On top of a servo motor, a cap covers the joints of the power lead. Datum: cap centre on the motor's flat face; x rearward, z up; mm.
- Flat: 39 wide, ending at x = 14.75; height limit 20
- Under the cap: 220 V wires and an earth loop, up to z = 8.9
- M3 screws at x = -1.85, y = ±9.3; up to 4.6 of thread below the face
- Rubber gasket: frame 22.5 x 24.5 outside, 1.6 thick, to be squeezed by 0.4; it passes 3 from the screws' centres
- Its grommet: an arch of free radius 4.7, x = -11.25 to -8.55
- Lead: 6 diameter, leaves forward at y = 0, z = 4.5; behind the grommet a 7 mm ferrule must not pull out
- The cap lifts off while the lead stays; the screws must stay tight when warm
- 20,000 a year

Live wires lie inside, so the cap is an insulator: flame-retardant nylon with 30% glass, moulded with its parting at the rim.

It is 24.5 x 26.5 mm at the foot and 12.7 mm high. Walls of 2.2 mm leave 10.5 mm inside, above the 8.9 mm loop. Back and sides slope toward the top.

A rebate 1.2 mm deep squeezes the gasket by 0.4 mm, and a 0.9 mm skirt outside it lands on the metal. In front, a 6.2 mm slot lets the lead out but stops the ferrule. It is open at the foot, so the cap lifts off alone. Behind the slot, a thicker wall bears on the grommet.

Nylon creeps under a screw head. Holes of 3.95 mm therefore take pressed-in 4 mm steel sleeves, which carry the screws' load. The seats are at z = 4.5, so M3 x 8 screws reach 3.5 mm into the motor.

The model, in CadQuery:

```python
"""Power cap."""

from math import cos, radians, sin, tan
import cadquery as cq

LEAD_IN = 0.5
MOULD_DRAFT, MOULD_R, SEAT_R = 1, 0.5, 0.2
POWER_CAP = (24.5, 26.5, 12.7)
POWER_SEAT = 4.5
POWER_CAP_TOP, POWER_CAP_BACK_H, POWER_CAP_SIDE_H = (17.5, 20), 6.5, 4.4
POWER_CAP_R, POWER_CAP_BLEND_R, POWER_RECESS_R = 0.7, 5, 3.3
POWER_CAP_SCREWS = ((-1.85, -9.3), (-1.85, 9.3))
CAP_WALL = 2.2
RECESS_WALL = 1.4
LIMITER_D = 4
LIMITER_GRIP = 0.05
SKIRT, REBATE = 0.9, 1.2
GASKET_PLAY = 0.1
GROMMET_L = 2.7
GROMMET_DRAFT = 2
SADDLE_WALL = 1.2
POWER_OUTLET = (6, 0, 4.5)
OUTLET_PLAY = 0.2
FERRULE_FROM = SKIRT + GASKET_PLAY + GROMMET_L


def lean(height, angle):
    """How far a wall of that height leans at that angle."""
    return height * tan(radians(angle))


def sharp_edges(body):
    """The sharp edges of a cap or of its room, but for those of the open side."""
    faces = [(face, face.Edges()) for face in body.faces().vals()]

    def sharp(edge):
        middle = edge.positionAt(0.5)
        first, second = (face.normalAt(middle) for face, edges in faces if any(edge.isSame(e) for e in edges))
        return first.getAngle(second) > radians(5) and edge.BoundingBox().zmax > 0.1
    return body.edges().filter(sharp)


def power_recesses(z, radius):
    """Round both screws of the power cap, open to its sides."""
    return (
        cq.Workplane("XY", origin=(0, 0, z))
        .pushPoints([(x, y + (radius if y > 0 else -radius)) for x, y in POWER_CAP_SCREWS])
        .slot2D(4 * radius, 2 * radius, 90)
    )


def rim(cap, corner, inset):
    """The foot of a cap, drawn in by that much; it passes inside the sleeves of the screws."""
    round_the_screws = power_recesses(0, LIMITER_D / 2 + inset).extrude(REBATE)
    return (
        cq.Workplane("XY")
        .rect(cap[0] - 2 * inset, cap[1] - 2 * inset)
        .extrude(REBATE)
        .edges("|Z")
        .fillet(max(corner - inset, MOULD_R))
        .cut(round_the_screws)
    )


def arch(x, y, height, radius):
    """The section at x of an arch over a lead that lies at that height."""
    foot = radius / cos(radians(GROMMET_DRAFT)) + lean(height, GROMMET_DRAFT)
    across, up = radius * cos(radians(GROMMET_DRAFT)), radius * sin(radians(GROMMET_DRAFT))
    return (
        cq.Workplane("YZ", origin=(x, 0, 0))
        .moveTo(y - across, height + up)
        .lineTo(y - foot, 0)
        .lineTo(y + foot, 0)
        .lineTo(y + across, height + up)
        .threePointArc((y, height + radius), (y - across, height + up))
        .close()
    )


def saddle(cap, outlet):
    """The front wall is thicker here, to bear on the whole grommet."""
    _, y, height = outlet
    spread = lean(cap[2], MOULD_DRAFT)
    depth = FERRULE_FROM - lean(height, MOULD_DRAFT) + spread
    # drawn at its top, from where it narrows down to the foot
    return (
        cq.Workplane("YX", origin=(-cap[0] / 2, y, cap[2]))
        .rect(2 * (height + SADDLE_WALL + spread), 2 * depth)
        .extrude(cap[2], taper=MOULD_DRAFT)
    )


def doorway(cap, outlet):
    """A slot for the lead through the skirt and a seat for the grommet behind it, open at the foot so that the cap lifts off alone."""
    lead, y, height = outlet
    front = -cap[0] / 2
    slot = arch(front - 1, y, height, (lead + OUTLET_PLAY) / 2).extrude(FERRULE_FROM)
    seat = arch(front, y, height, height).extrude(FERRULE_FROM + LEAD_IN)
    skirt = (
        cq.Workplane(cq.Plane((front + SKIRT, 0, 0), (0, 1, 0), (1, 0, -lean(1, MOULD_DRAFT))))
        .rect(4 * cap[2], 4 * cap[2])
        .extrude(-cap[2])
    )
    return seat.cut(skirt).union(slot)


def power_cap_block(wall):
    """The power cap as a solid or, less its wall, the room inside it."""
    length, width, height = POWER_CAP
    back, side = length / 2 - lean(POWER_CAP_BACK_H, MOULD_DRAFT), width / 2 - lean(POWER_CAP_SIDE_H, MOULD_DRAFT)
    block = (
        cq.Workplane("XY")
        .rect(length - 2 * wall, width - 2 * wall)
        .extrude(height - wall, taper=MOULD_DRAFT)
    )
    slopes = (
        (cq.Vector(back, 0, POWER_CAP_BACK_H), cq.Vector(POWER_CAP_TOP[0] - length / 2, 0, height), cq.Vector(0, -1, 0)),
        (cq.Vector(0, side, POWER_CAP_SIDE_H), cq.Vector(0, POWER_CAP_TOP[1] / 2, height), cq.Vector(1, 0, 0)),
        (cq.Vector(0, -side, POWER_CAP_SIDE_H), cq.Vector(0, -POWER_CAP_TOP[1] / 2, height), cq.Vector(-1, 0, 0)),
    )
    for low, high, along in slopes:
        above = (
            cq.Workplane(cq.Plane(low, along, (high - low).cross(along)))
            .workplane(offset=-wall)
            .rect(4 * height, 4 * height)
            .extrude(height)
        )
        block = block.cut(above)
    return block


height = POWER_CAP[2]

cap = (
    power_cap_block(0)
    .edges("|X")
    .filter(lambda e: abs(e.Center().z - POWER_CAP_SIDE_H) < 1e-3)
    .fillet(POWER_CAP_BLEND_R)
)
cap = sharp_edges(cap).fillet(POWER_CAP_R)

room = (
    power_cap_block(CAP_WALL)
    .cut(power_recesses(0, POWER_RECESS_R + RECESS_WALL).extrude(height, taper=-MOULD_DRAFT))
    .cut(saddle(POWER_CAP, POWER_OUTLET))
)
room = sharp_edges(room).fillet(MOULD_R)

recesses = (
    power_recesses(POWER_SEAT, POWER_RECESS_R)
    .extrude(height, taper=-MOULD_DRAFT)
    .faces("<Z")
    .edges()
    .fillet(SEAT_R)
)

screw_holes = (
    cq.Workplane("XY")
    .pushPoints(POWER_CAP_SCREWS)
    .circle((LIMITER_D - LIMITER_GRIP) / 2)
    .extrude(height)
)

result = (
    cap.cut(room)
    .cut(recesses)
    .cut(rim(POWER_CAP, POWER_CAP_R, SKIRT))
    .cut(doorway(POWER_CAP, POWER_OUTLET))
    .cut(screw_holes)
)
```
